The shaft of a small stepping motor's rotor: it carries two toothed steel caps, with a ring magnet between them magnetised along the axis, and drives a gear's cam. Zero is the rear face of the rear bearing.

Bearings, 5 mm in the bore and 5 mm wide, sit at 0 to 5 and 25.5 to 30.5 mm. The caps and magnet fill 9.25 to 20.75 mm. The caps' bore is 6.96 mm, with a flat 2.98 mm from the centre that sets their teeth; they must not slip or turn. The magnet's bore is 7.1 mm. The cam's hub stands on the front bearing's inner ring and ends at 43.6 mm. Its bore is 5.01 mm, with a flat 2 mm from the centre beyond 33.6 mm. An M2.5 x 6 screw with a 0.8 mm washer clamps it from the front.

Torque is 0.14 N m, thrust 20 N, speed 3,500 r/min. The rotor's air gap is 0.05 mm. 3,000 a year.

A magnetic shaft would lead the magnet's flux straight from one cap to the other, so this one is stainless 303, which is nearly non-magnetic and turns easily. It is turned from bar, and the journals are ground, because the 0.05 mm air gap leaves no room for run-out.

The core is 7 mm across and knurled, 0.04 mm over the caps' bore. The rear cap stops against a 9 mm collar. A flat 0.5 mm deep runs along the core and 0.3 mm on into the collar, so the cap seats on the collar's face and not on the end of the cut.

The core's ends are the shoulders for both bearings, each with a narrow relief for the grinding wheel. A second 0.5 mm flat drives the hub. The shaft is 43.5 mm long and ends 0.4 mm inside the hub, so the screw clamps hub and bearing and not the shaft's own end. Its thread is 6 mm deep.

The model, in CadQuery:

```python
"""Rotor shaft. The caps are pressed over the knurled core up to the collar, clocked by its flat; the core's shoulders place the bearings.

z = 0 is the shaft's rear end, 0.3 mm behind the rear bearing's rear face; the X_ stations count from the motor's rear face.
"""

from math import radians, tan
import cadquery as cq

REAR_LENGTH = 13.5
STACK_LENGTH = 15
FRONT_LENGTH = 10.5
FLAT_DEPTH = 0.5
EDGE = 0.3
X_STACK = REAR_LENGTH
X_FRONT = X_STACK + STACK_LENGTH
X_GEAR = X_FRONT + FRONT_LENGTH
SHEET = 0.5  # electrical steel M400-50A, with its insulating coat
CAP_SHEETS = 10
MAGNET_LENGTH = 1.5
CAP_LENGTH = CAP_SHEETS * SHEET
ROTOR_LENGTH = 2 * CAP_LENGTH + MAGNET_LENGTH
X_ROTOR = X_STACK + (STACK_LENGTH - ROTOR_LENGTH) / 2
MOTOR_BEARING = (5, 16, 5)  # 625 2RS; the front one is fixed both ways, and keeps the gear's grease out of the motor
ROTOR_SHAFT_D = MOTOR_BEARING[0]
CORE_D = 7
COLLAR_D = 9
COLLAR_LENGTH = 3
RELIEF_WIDTH, RELIEF_DEPTH, COLLAR_RELIEF = 0.9, 0.15, 0.5  # run-out for the tool at each shoulder
FLAT_RUN_OUT = 0.3  # the core's flat runs on into the collar, so that the rear cap seats on the collar's face
X_REAR_BEARING, X_FRONT_BEARING, X_ROTOR_SHAFT = 6, 31.5, 5.7
MOTOR_PILOT_HEIGHT = 4
TEETH_WIDTH = 5
CAM_INSET = 0.3
CAM_HUB_COLLAR = 0.9
CAM_SCREW = 2.5
CAM_THREAD_DEPTH = 6
CAM_DRILL_DEPTH = 7.5
X_TEETH = X_GEAR + MOTOR_PILOT_HEIGHT + 1
X_CAM_HUB_END = X_TEETH + TEETH_WIDTH - CAM_INSET + CAM_HUB_COLLAR
X_CAM_FLAT, X_ROTOR_END = X_GEAR, X_CAM_HUB_END - 0.4  # the shaft ends short, so that the screw clamps hub and bearing to its shoulder


def half_section(points):
    """The (r, z) outline of a turned piece."""
    return cq.Workplane("XZ").polyline(points).close()


def drill_shape(d, depth, mouth_d, mouth_depth):
    """A blind hole that runs from z = 0 toward -z and ends in the drill's point; its mouth is tapped or reamed."""
    return half_section([(0, 0), (mouth_d / 2, 0), (mouth_d / 2, -mouth_depth), (d / 2, -mouth_depth), (d / 2, -depth),
                         (0, -depth - d / 2 / tan(radians(59)))]).revolve(360, (0, 0, 0), (0, 1, 0))


def tapped_hole(d, drilled, tapped):
    return drill_shape(d - PITCH[d], drilled, d, tapped)


def plain_ring(bore, outside, length):
    return cq.Workplane("XY").circle(outside / 2).circle(bore / 2).extrude(length)


PITCH = {2: 0.4, 2.5: 0.45, 3: 0.5, 4: 0.7}
ROTOR_SHAFT_LENGTH, CAM_FLAT_FROM = X_ROTOR_END - X_ROTOR_SHAFT, X_CAM_FLAT - X_ROTOR_SHAFT
CORE_FROM, CORE_TO = X_REAR_BEARING + MOTOR_BEARING[2] - X_ROTOR_SHAFT, X_FRONT_BEARING - X_ROTOR_SHAFT
COLLAR_FROM, CAPS_FROM = X_ROTOR - COLLAR_LENGTH - X_ROTOR_SHAFT, X_ROTOR - X_ROTOR_SHAFT
ROTOR_FLATS = [(CORE_D, CAPS_FROM - FLAT_RUN_OUT, CORE_TO), (ROTOR_SHAFT_D, CAM_FLAT_FROM, ROTOR_SHAFT_LENGTH)]  # diameter, from, to

r, core, collar, end = ROTOR_SHAFT_D / 2, CORE_D / 2, COLLAR_D / 2, ROTOR_SHAFT_LENGTH
shaft = half_section([(0, 0), (r - EDGE, 0), (r, EDGE), (r, CORE_FROM), (core, CORE_FROM), (collar, COLLAR_FROM), (collar, CAPS_FROM), (core, CAPS_FROM),
                      (core, CORE_TO - EDGE), (core - EDGE, CORE_TO), (r, CORE_TO), (r, end - EDGE), (r - EDGE, end), (0, end)]).revolve(360, (0, 0, 0), (0, 1, 0))
for d, z, width in ((ROTOR_SHAFT_D, CORE_FROM - RELIEF_WIDTH, RELIEF_WIDTH), (CORE_D, CAPS_FROM, COLLAR_RELIEF), (ROTOR_SHAFT_D, CORE_TO, RELIEF_WIDTH)):
    shaft = shaft.cut(plain_ring(d - 2 * RELIEF_DEPTH, COLLAR_D, width).translate((0, 0, z)))
for d, start, stop in ROTOR_FLATS:
    flat = cq.Workplane("XY").box(COLLAR_D, COLLAR_D / 2, stop - start, centered=(True, False, False))
    shaft = shaft.cut(flat.translate((0, d / 2 - FLAT_DEPTH, start)))
shaft = shaft.cut(tapped_hole(CAM_SCREW, CAM_DRILL_DEPTH, CAM_THREAD_DEPTH).translate((0, 0, end)))

result = shaft
```
